The soldering robot's head runs on top of a beam, driven by a belt lying in a trough between the rails. Please close that trough at the back, so that wire clippings and spatter stay out.

Datum: top of the beam's rear lip, mid-length; x right, y back from the beam's centre plane, z up. The lip runs from y = 40 to 64 and has M3 threads at y = 58.5, x = -262, -170, 46 and 262. The columns' inner faces stand at x = ±283, their rear faces at y = 45. The guide blocks' rear faces run at y = 48, and the carriage's underside passes at z = 30. An optical switch stands on the lip at x = -223, y = 56; its foot is 26 long in x, 13.4 deep and 3 high, and on it a post, 6.4 long in x and as deep as the foot, rises to z = 22. Its flag, 1 mm thick, hangs from the carriage at y = 56 down to z = 15 and travels with it. There's no load but knocks from cleaning. 300 a year.

The job is a long thin wall in a narrow gap, so I fold it from 1.5 mm DC01 steel: laser, brake, powder coat. No tool is needed for that.

The wall's front face stands at y = 49, 1 mm behind the guide blocks. Its top is at z = 29, 1 mm below the carriage. The foot turns backwards, away from the blocks, and lies on the lip out to y = 64, with four 3.4 mm holes over the threads. The flag passes behind the wall with 5 mm to spare.

The switch reaches forward into the wall's plane, so wall and foot are cut away over 30 mm there, 2 mm clear at each end and 1 mm above. A strip 6 mm high stays over the notch and keeps the guard in one piece. At 30 mm all the way up, the notch would let clippings in: on each side of the switch's post it would leave a window 11.8 mm wide and 20 mm high. So it narrows to 10.4 mm from z = 4 upwards, which leaves 2 mm on each side of the post and 1 mm over the switch's foot.

At 565 mm long, it ends 0.5 mm short of each column's inner face. The wall stands 4 mm behind the columns, though, so plain ends would leave a 4 mm slit at each. A tab on each end of the wall therefore turns forward to y = 41, and laps the column's inner face by 4 mm with 0.5 mm between them. The guide blocks come no nearer to the tabs than 8 mm when the carriage meets its buffers. The foot stops 9 mm short of each end, so that wall and tab reach down there to 0.5 mm above the lip. The tabs are folded first, then the foot.

The model, in CadQuery:

```python
"""Beam guard. Closes the belt's trough at the back; the home switch stands in its notch.
Drawn in the beam's own frame: x runs to the front from its centre plane, y to the right from mid-length, and the lip's top is at z = 8."""

from math import cos, radians, sin
import cadquery as cq


def grid(us, vs):
    return [(u, v) for u in us for v in vs]


def both(v):
    return (-v, v)


CLEAR = {3: 3.4, 4: 4.5, 5: 5.5, 6: 6.6, 8: 9}
SHEET = 1.5
RELIEF = 0.5
FLOOR = 8
COLUMN_W = 25
COLUMN_X = 295.5
BEAM_L = 2 * COLUMN_X - COLUMN_W
X_Z = 597
BEAM_COVER_TOP = 634
BEAM_GUARD_X, BEAM_GUARD_SCREWS = -49, grid([-58.5], (-262, -170, 46, 262))
X_MIN = -223


def block(xs, ys, zs):
    return cq.Workplane("XY").box(abs(xs[1] - xs[0]), abs(ys[1] - ys[0]), abs(zs[1] - zs[0])).translate(
        (sum(xs) / 2, sum(ys) / 2, sum(zs) / 2)
    )


half, heel = BEAM_L / 2 - 0.5, FLOOR + 2 * SHEET
half = BEAM_L / 2 - 0.5
wall, sill, rim = (BEAM_GUARD_X - SHEET, BEAM_GUARD_X), FLOOR + 0.5, BEAM_COVER_TOP - X_Z
flat = half - 2 * SHEET  # the tabs' bends start here
foot = flat - 6
notch = (X_MIN - 15, X_MIN + 15)

# the wall and its end tabs, which lap the columns' inner faces
bend = wall[0] + 2 * SHEET
tip = bend + 6.5
body = (
    cq.Workplane("XY", origin=(0, 0, sill))
    .moveTo(tip, -half)
    .lineTo(bend, -half)
    .tangentArcPoint((wall[0], -flat), relative=False)
    .lineTo(wall[0], flat)
    .tangentArcPoint((bend, half), relative=False)
    .lineTo(tip, half)
    .lineTo(tip, half - SHEET)
    .lineTo(bend, half - SHEET)
    .tangentArcPoint((wall[1], flat), relative=False)
    .lineTo(wall[1], -flat)
    .tangentArcPoint((bend, SHEET - half), relative=False)
    .lineTo(tip, SHEET - half)
    .close()
    .extrude(rim - sill)
)

body = body.cut(block(wall, both(foot), (sill, heel)))  # the foot's bend takes this place; beyond it the wall reaches down to the lip
body = body.cut(block(wall, notch, (heel, FLOOR + 4)))  # for the switch's foot
body = body.cut(block(wall, (X_MIN - 5.2, X_MIN + 5.2), (heel, FLOOR + 23)))  # for its post
for s in both(1):
    body = body.cut(block(wall, (s * foot, s * (foot + RELIEF)), (sill, heel + RELIEF)))

# the foot, in two lengths beside the notch
hinge = BEAM_GUARD_X - 2 * SHEET
dx, dz = sin(radians(45)), cos(radians(45))
for start, end in ((-foot, notch[0]), (notch[1], foot)):
    body = body.union(
        cq.Workplane("XZ", origin=(0, end, 0))
        .moveTo(hinge - 12, FLOOR)
        .lineTo(hinge, FLOOR)
        .threePointArc((hinge + 2 * SHEET * dx, heel - 2 * SHEET * dz), (wall[1], heel))
        .lineTo(wall[0], heel)
        .threePointArc((hinge + SHEET * dx, heel - SHEET * dz), (hinge, FLOOR + SHEET))
        .lineTo(hinge - 12, FLOOR + SHEET)
        .close()
        .extrude(end - start)
    )

screws = (
    cq.Workplane("XY", origin=(0, 0, FLOOR))
    .pushPoints(BEAM_GUARD_SCREWS)
    .circle(CLEAR[3] / 2)
    .extrude(SHEET)
)
result = body.cut(screws)
```
